Two crankshafts in a lifting robot are kept in step by a pair of flat bars, and a removable joint is needed where the bars straddle the lever on each shaft. The lever is 16 mm thick with a 20 mm plain bush, 15 mm long; a 6 mm bar with a reamed 20 mm hole lies on each side, 0.5 mm away. The joint passes up to 9 kN and swings 30° each way at every lift, a million times over, and it must come apart with hand tools; 400 a year.

Bars, gaps and lever add up to 29 mm of grip, loaded in double shear. A headed pin with a circlip holds that, and slides out once the circlip is off.

The shank is 19.94 mm, a running fit in the 20 mm bush. Shear is only 9000/(2 × 312) = 14 MPa. Bending, 4.5 kN × 7.75 mm over 778 mm³, gives 45 MPa. The bush sees 9000/(20 × 15) = 30 MPa, which a PTFE-lined bush accepts at this slow swing.

The pin is turned from 42CrMo4 and blackened. The head is 27 mm across and 4 mm thick. The groove, 19 mm in diameter and 1.3 mm wide, starts 29.2 mm from the head, so the circlip never clamps the bars. A 1 mm chamfer leads the pin in.

CAD program (CadQuery, mm):

```python
"""Tie pin."""

import cadquery as cq

LEVER_T = 16
PIN_D = 20
TIE_T = 6
TIE_PLAY = 0.5
TIE_GRIP = LEVER_T + 2 * (TIE_T + TIE_PLAY)
RUN_FIT = 0.06

d, groove = PIN_D - RUN_FIT, TIE_GRIP + 0.2  # groove for a DIN 471 circlip
result = (
    cq.Workplane("XY", origin=(0, 0, -4))
    .circle(27 / 2)
    .extrude(4)
    .faces(">Z")
    .workplane()
    .circle(d / 2)
    .extrude(groove)
    .faces(">Z")
    .workplane()
    .circle((PIN_D - 1) / 2)
    .extrude(1.3)
    .faces(">Z")
    .workplane()
    .circle(d / 2)
    .extrude(3.2)
    .faces("<Z or >Z")
    .edges()
    .chamfer(1)
)
```
